Needed: 400 a year of the piece that clamps the rear rubber blade to a floor scrubber's squeegee bar. Without even pressure along its length, the blade ripples and leaves streaks.

Heights count from the bar's lower edge; x from the middle.

- The bar's rear face is an arc of 775 radius, bulging to the rear, out to x ±402.
- The blade, 3 thick, lies on that face and runs on past its ends, to x ±406.5.
- Hand-turned M5 screws with 20 mm heads pass through at x ±125 and ±375, height 14, square to the arc.
- A lip on the bar overhangs at height 31; it reaches 4.5 from the face.
- Cleaners take it off by hand to change the blade.
- Always wet, with detergent and grit.

The screws stand 250 mm apart in the middle and 265 mm towards the ends, so the piece between them has to hold the blade down by its own stiffness. The lip leaves 1.5 mm outside the blade. I use 1.52 mm stainless 304, left bare, since it lives in water.

It is rolled to 778 mm, the radius of the blade's outer face. A flat strip could be pulled round by the screws, but it would keep 193,000 × 0.76 / 778 = 190 MPa of bending stress, and its ends, past the last screws, would stand off the blade. Rolled first, it leaves the screws to do nothing but clamp.

The band is 31.7 mm high. It runs from 1 mm below the bar's edge to just under the lip, so the blade is gripped over the height of its seat, all but the top 0.6 mm. Holes are 5.5 mm. Cleaners handle it with wet hands, and thin sheet left sharp would cut them. So its outer edges are bevelled by 0.3 to 0.4 mm. The program leaves the holes plain: the drawing has to call for a 0.3 mm countersink on both faces of each, before the band is made.

CAD program (CadQuery, mm):

```python
"""Rear band, in its place on the machine with the squeegee raised. z counts from the floor, and the bar's lower edge lies at z = 52; y points to the rear, from the drive axle."""

import math
import cadquery as cq

STRAP = 1.52
RUBBER = 3
BAR_Z = (52, 88)
BAR_LIP = 5
BLADE_TOP = BAR_Z[1] - BAR_LIP - 0.3
REAR_SEAT = (324, 775)
BLADE_X = 406.5
BLADE_SCREW_Z = 66
REAR_SCREW_X = (-375, -125, 125, 375)
BREAK = 0.3  # on every edge, for wet hands; the holes get theirs with a countersink in the shop


def bevelled(x0, x1, y0, y1, size):
    return [(x0 + size, y0), (x1 - size, y0), (x1, y0 + size), (x1, y1 - size), (x1 - size, y1), (x0 + size, y1), (x0, y1 - size), (x0, y0 + size)]


depth = RUBBER
t = STRAP
low = BAR_Z[0] - 1
high = BLADE_TOP

crown, radius = REAR_SEAT
half = math.degrees(math.asin(BLADE_X / radius))
inner = radius + depth

# The band is made about the z axis and moved to its seat at the end
band = (
    cq.Workplane("XZ")
    .polyline(bevelled(inner, inner + t, low, high, BREAK))
    .close()
    .revolve(2 * half, (0, 0, 0), (0, 1, 0))
    .rotate((0, 0, 0), (0, 0, 1), 90 - half)
)

for x in REAR_SCREW_X:
    way = (x, math.sqrt(radius ** 2 - x * x), 0)
    band = band.cut(
        cq.Workplane(cq.Plane((0, 0, BLADE_SCREW_Z), (0, 0, 1), way))
        .workplane(offset=inner - 1)
        .circle(5.5 / 2)
        .extrude(t + 2)
    )

inset = BREAK * 4 / 3  # on the end faces; along the band these bevels measure BREAK
for way in (-1, 1):
    for u, v in ((1, 0), (-1, 0), (0, 1), (0, -1)):  # outer, inner, top and lower edge
        origin = (inner + t / 2 + u * (t / 2 - inset), 0, (low + high) / 2 + v * ((high - low) / 2 - inset))
        bevel = (
            cq.Workplane(cq.Plane(origin, (v, 0, u), (3 * u, 4 * way, 3 * v)))
            .rect(40, 40)
            .extrude(5)
            .rotate((0, 0, 0), (0, 0, 1), 90 + way * half)
        )
        band = band.cut(bevel)

result = band.translate((0, crown - radius, 0))
```
